The cap covers the electronics at the back of a robot arm's wrist joint, which trainees knock against walls and which must keep out spray. It fits the end of a 76 mm drum that has a spigot 71.9 mm across and 2 mm long, and four M3 threads on a 67 mm circle; plugs and a bent cable fill a space 60 mm across and reach 26 mm beyond the drum's end. Out here, 1.34 m from the shoulder, every 100 g costs the shoulder 1.3 N m. The yearly number is 100.

A plain cup as wide as the drum leaves no edge to catch on a door frame. It is turned from 6061, which takes knocks with a wall of only 2 mm, and weighs about 73 g, or 1 N m at the shoulder.

Its 72 mm mouth slips over the spigot by 2 mm, which centres the cap and makes a longer path for water. That alone does not keep out spray: the lap has 0.1 mm of play, and the four 3.4 mm screw holes open straight into the cup. So the mouth and the screws' heads are bedded in flange sealant when the cap is fitted, which closes both ways in. Whoever takes the cap off must clean away the old sealant and lay new. Inside, the floor lies 26.6 mm beyond the drum's end, just clear of the cable.

The threads lie within the drum's outline, so the screws run inside the cup, 1 mm from its wall. They are 35 mm long and reach 5.4 mm into the drum.

The end is 3 mm thick so that their countersunk heads lie flush and still have metal beneath them. Everything is round apart from four holes, so turning and drilling finish it.

CAD program (CadQuery, mm):

```python
"""Wrist cap. A cup as wide as the drum; its long screws stand inside it.
z = 0 is the joint's output face; the drum ends at z = -91.5, and the cup's mouth looks up."""

import cadquery as cq

CLEAR = {3: 3.4, 4: 4.5, 5: 5.5, 6: 6.6}
BOARD_T = 1.6
RETAINER_Z = -5
END_PLATE_T = 7
BRAKE = (48, 12)
BOARD_GAP = 10
CAP_WALL = 2
CAP_LAP = 2
CAP_ROOM = 30

can_l = 26.5
d = 76
cap_screw, cap_pcd, cap_holes = 3, 67, 4
bearing = (30, 55, 10)
clamp_t = 3
cup = 13
end = -91.5

ring_z = RETAINER_Z - bearing[2]  # back of the output bearing
boss_z = ring_z - clamp_t  # the flexspline's boss
spline_z = boss_z - cup  # motor side of the circular spline
plate_z = spline_z - END_PLATE_T  # mouth of the motor can
can_z = plate_z - can_l  # back of the motor can
board_z = can_z - BRAKE[1] - BOARD_GAP
plug_z = board_z - BOARD_T  # the board's outer face
cap_z = plug_z - CAP_ROOM

WRIST_FACE = cap_z - 3

inside, lip = d - 2 * CAP_WALL, end + CAP_LAP
# The mouth and the screws' heads are bedded in flange sealant when the cap is fitted
cap = (
    cq.Workplane("XY", origin=(0, 0, WRIST_FACE))
    .circle(d / 2)
    .extrude(lip - WRIST_FACE)
    .faces("<Z")
    .edges()
    .chamfer(0.4)
    .faces(">Z")
    .workplane()
    .circle(inside / 2)
    .cutBlind(cap_z - lip)
    .faces(">Z")
    .edges(cq.selectors.RadiusNthSelector(0))
    .chamfer(0.3)
)

# For ISO 10642 heads, flush
cap = (
    cap.faces("<Z")
    .workplane(origin=(0, 0, WRIST_FACE))
    .polarArray(cap_pcd / 2, 180 / cap_holes, 360, cap_holes)
    .cskHole(CLEAR[cap_screw], 2 * 1.12 * cap_screw, 90)
)

result = cap
```
